Control surface for a foam wing, port side, inner of two. It swings ±20° on a 2 mm carbon wire.

Datum: the wire's axis, at the outboard face of the inboard hinge lug; y outboard.

- Lugs: 3 mm thick, 6 mm high. The next are at y 247 to 250 and from y 454.
- Wing surface at the hinge: flat underside 5 mm below the axis; top 9 mm above it inboard, 7 outboard.
- Trailing edge: 51 mm behind the axis inboard, 46 outboard, about 2.7 mm thick.
- The foam ends 6 mm ahead of the axis.
- Pushrod: its ball end, 3.8 mm wide, is centred at y 231, 30 mm below the axis. It takes a 2.2 mm screw from outboard, and can push with 35 N.

Air load about 0.2 N·m at 35 m/s. Sun and cold change its temperature by 40 °C. Keep it light. 200 a year.

Lightness asks for a hollow surface, and a closed hollow shape with ribs and horn in one piece is what powder sintering can do. In PA12 the skin is about 0.9 mm thick, with 2 mm ribs every 89 mm to keep it in shape. A 4 mm hole through all the ribs lets the loose powder out.

A round nose of 5 mm radius turns on the wire, 1 mm from the foam. Behind it the faces lean back 22°, so they stay clear at 20° of swing.

Nylon grows: 250 mm × 0.00011 × 40 = 1.1 mm. The middle lug alone therefore locates the surface, in a notch with 0.3 mm each side, and both ends have 2.5 mm to move. That lug also stands 20 mm from the horn, so the rod's push has a bearing close by. The horn is 4 mm thick, with a boss for the screw's tip.

The horn stands midway between two of the 2 mm ribs, and the 0.9 mm skin alone would hold it too weakly. The rod's 35 N, 25 mm below that skin, bends it with 875 N·mm; if a strip 30 mm wide takes half of this on each side, the stress is 437 / (30 × 0.9² / 6) = 108 MPa, and sintered PA12 breaks near 48. A 4 mm rib therefore runs in line with the horn, at y 225 to 229, from skin to skin and from nose to trailing edge, with the holes for wire and powder through it. Horn and rib are one plate, 14.6 mm long where it passes the skin, and the stress there is 875 / (4 × 14.6² / 6) = 6 MPa. The rib adds about 1 g.

The part in CadQuery (millimetres):

```python
"""Port inner aileron, in the aircraft's axes: x forward, y to port, z up. The brief's datum lies at (-533, 723, 95)."""

import math
import cadquery as cq

WING_ROOT, WING_TIP, WING_Z = (160, -345, -589, 31, 3.2), (1650, -391, -575, 18.5, 2.2), 90
UPPER = [(0, 0.3), (0.0125, 0.465), (0.05, 0.675), (0.1, 0.82), (0.2, 0.965), (0.3, 1), (0.4, 0.965), (0.5, 0.885), (0.6, 0.765), (0.7, 0.61), (0.8, 0.43), (0.9, 0.23), (1, 0)]
LOWER = [(0, 0.3), (0.0125, 0.15), (0.05, 0.05), (0.13, 0)]  # flat from there on
AILERON_HINGE, AILERON_NOSE, AILERON_RANGE = (-533, 95), 5, 20
AILERON_LUGS, AILERON_HORN = (720, 1177), 950
MIDDLE_LUG, AILERON_GAP = AILERON_HORN + 20, 2.5  # a lug by its horn locates the aileron, and its ends are free to grow
LUG_T = 3
LUG_H = 6
LUG_PLAY = 0.3
WIRE_D = 2
FLAP_WALL = 0.9
LONG_ARM = 30
ARM_W = 4


def along_y(x, z, y0, y1, d):
    return cq.Workplane("XZ", origin=(x, y0, z)).circle(d / 2).extrude(y0 - y1)


def polar(r, degrees, centre=(0, 0)):
    return centre[0] + r * math.cos(math.radians(degrees)), centre[1] + r * math.sin(math.radians(degrees))


def between(table, u):
    """The row of a table at u, its first column, on straight lines between its rows."""
    k = min(max(sum(row[0] <= u for row in table) - 1, 0), len(table) - 2)
    a, b = table[k], table[k + 1]
    return [p + (q - p) * (u - a[0]) / (b[0] - a[0]) for p, q in zip(a, b)]


def curve(points, start, level=False):
    """A spline of an aerofoil, spaced by the root of the chord, that leaves its nose along start."""
    spots, steps = [p for p, _ in points], [math.sqrt(share) for _, share in points]
    last = (spots[-1] - spots[-2]) * (1 / (steps[-1] - steps[-2]))
    if level:
        last = cq.Vector(last.x, 0, 0)
    return cq.Edge.makeSpline(spots, tangents=[cq.Vector(*start), last], parameters=steps, scale=False)


def wing_row(y):
    return between([WING_ROOT, WING_TIP], y)[1:]


def wing_top(x, y):
    front, rear, thick, edge = wing_row(y)
    share = (front - x) / (front - rear)
    return WING_Z + between(UPPER, share)[1] * thick + edge * share**3


def wing_section(y):
    front, rear, thick, edge = wing_row(y)

    def spot(share, high):
        return cq.Vector(front + (rear - front) * share, y, WING_Z + high), share

    upper = [spot(u, v * thick + edge * u**3) for u, v in UPPER]
    lower = [spot(u, v * thick) for u, v in LOWER]
    corner = spot(1, 0)[0]
    return cq.Wire.assembleEdges([
        curve(upper, (0, 0, 1.45 * thick)),
        cq.Edge.makeLine(upper[-1][0], corner),
        cq.Edge.makeLine(corner, lower[-1][0]),
        curve(lower, (0, 0, -1.45 * thick), level=True),
    ])


def aileron_inside(y):
    """The section of the aileron's room at y."""
    (x, z), rear = AILERON_HINGE, wing_row(y)[1]

    def top(u):
        return u, wing_top(u, y) - FLAP_WALL - 0.1

    points = [(x + 3.4, z), (x + 1, WING_Z + 1.4), (x - 1, WING_Z + FLAP_WALL), (rear + 5, WING_Z + FLAP_WALL), top(rear + 5), top(x - 1.5)]
    return cq.Wire.makePolygon([cq.Vector(u, y, v) for u, v in points], close=True)


def aileron():
    """A hollow control surface: a round nose on the hinge wire, ribs, a horn with a rib in line, and a notch for a lug."""
    y0, y1 = AILERON_LUGS[0] + LUG_T + AILERON_GAP, AILERON_LUGS[1] - AILERON_GAP
    x, z = AILERON_HINGE
    horn_y, horn_z, lug_y = AILERON_HORN, z - LONG_ARM, MIDDLE_LUG
    lean = AILERON_RANGE + 2
    upper, lower = polar(AILERON_NOSE, lean, AILERON_HINGE), polar(AILERON_NOSE, -lean, AILERON_HINGE)

    wedge = (
        cq.Workplane("XZ", origin=(0, y0 - 1, 0))
        .moveTo(*upper)
        .lineTo(*polar(30, 90 + lean, upper))
        .lineTo(x - 90, z + 30)
        .lineTo(x - 90, z - 30)
        .lineTo(*polar(30, -90 - lean, lower))
        .lineTo(*lower)
        .threePointArc((x + AILERON_NOSE, z), upper)
        .close()
        .extrude(-(y1 - y0 + 2))
    )
    horn = (
        cq.Workplane("XZ", origin=(0, horn_y - ARM_W / 2, 0))
        .polyline([(x + 2, z), (x + 3.5, horn_z - 3.5), (x - 3.5, horn_z - 3.5), (x - 14, z)])
        .close()
        .extrude(-ARM_W)
        .edges("|Y and <Z")
        .fillet(3)
    )
    boss = along_y(x, horn_z, horn_y, horn_y - ARM_W / 2 - 2, 5.5)  # a boss round the pivot's tip
    skin = cq.Solid.makeLoft([wing_section(y0), wing_section(y1)], True)
    body = cq.Workplane(obj=skin).intersect(wedge).union(horn).union(boss)

    # the notch for the lug, and the walls round it
    notch = cq.Workplane(origin=(x - LUG_H / 2 - LUG_PLAY, lug_y - LUG_PLAY, z)).box(
        LUG_H / 2 + LUG_PLAY + 10, LUG_T + 2 * LUG_PLAY, 20, centered=(False, False, True)
    )
    walls = cq.Workplane(origin=(x, lug_y - 2, z)).box(20, LUG_T + 4, 20, centered=(True, False, True))
    body = body.cut(notch)

    count = round((y1 - y0) / 90)
    ribs = sorted([*((y0 + 1 + (y1 - y0 - 2) * k / count, 1) for k in range(count + 1)), (horn_y, ARM_W / 2)])  # place and half thickness; the last one carries the horn
    for (a, s), (b, t) in zip(ribs, ribs[1:]):
        room = cq.Solid.makeLoft([aileron_inside(a + s), aileron_inside(b - t)], True)
        body = body.cut(cq.Workplane(obj=room).cut(walls))

    return (
        body.cut(along_y(x, z, y0 - 1, y1 + 1, WIRE_D + 0.3))
        .cut(along_y(x, horn_z, horn_y - 5, horn_y + 5, 1.8))
        .cut(along_y(x - 6, z - 0.4, y0 - 1, y1 + 1, 4))  # lets the powder out
    )


result = aileron()
```
